The roof of an antistatic glove box needs a window, so that light and the user's eye reach the work from above.

It sits in an aluminium frame with a groove on all four sides. The groove bottoms form a rectangle 850 x 273.4 mm; the grooves are 6 mm wide and 10 mm deep. A conductive rubber lining seals and earths the window. It needs at least 1 mm on each face and 2 mm behind each edge, and the edge must stay at least 5 mm under the lips.

Gas inside pushes up with at most 75 Pa. The frame is assembled at 20 °C and may reach 70 °C. Surfaces must not hold charge, and are wiped with water and mild detergent. Nothing is mounted on the roof. 300 a year.

I take clear dissipative polycarbonate: it lets charge drain to the rubber and does not shatter if a tool is dropped on it.

A 3 mm sheet leaves 1.5 mm for rubber on each face of the 6 mm groove. It is also stiff enough: treated as a strip across the short span, it bows by about 1 mm at 75 Pa.

The outline is 844 x 267.4 mm, 3 mm short of the groove's bottom all round. Polycarbonate outgrows the aluminium by about 0.042 mm per metre and kelvin, so a 50 K rise adds 1.8 mm to the length, or 0.9 mm at each end, which the rubber behind the edge can give. The edge still lies 7 mm under the lips.

It is a plain rectangle without holes, cut on a router. That needs no tooling and leaves a clean edge, where a laser would char polycarbonate.

The model, in FreeCAD:

```python
"""Top pane."""

from math import radians, tan

import FreeCAD as App
import Part
from FreeCAD import Vector

WIDTH, DEPTH, TOP = 890, 600, 700
SILL_Z, LEAN = 305, 35
HEAD_Y = (TOP - SILL_Z) * tan(radians(LEAN))
TUBE = 20
HEAD = (90 + LEAN, 30)
PANE = 3
CHANNEL = 3


def clear(span):
    """The length of the bar between two square corners."""
    return span - 2 * TUBE


TOP_BAR_L = DEPTH - TUBE - HEAD_Y - HEAD[1]

width = clear(WIDTH) - 2 * CHANNEL
height = TOP_BAR_L - 2 * CHANNEL

result = Part.makeBox(width, height, PANE, Vector(-width / 2, -height / 2, 0))
Part.show(result)
```
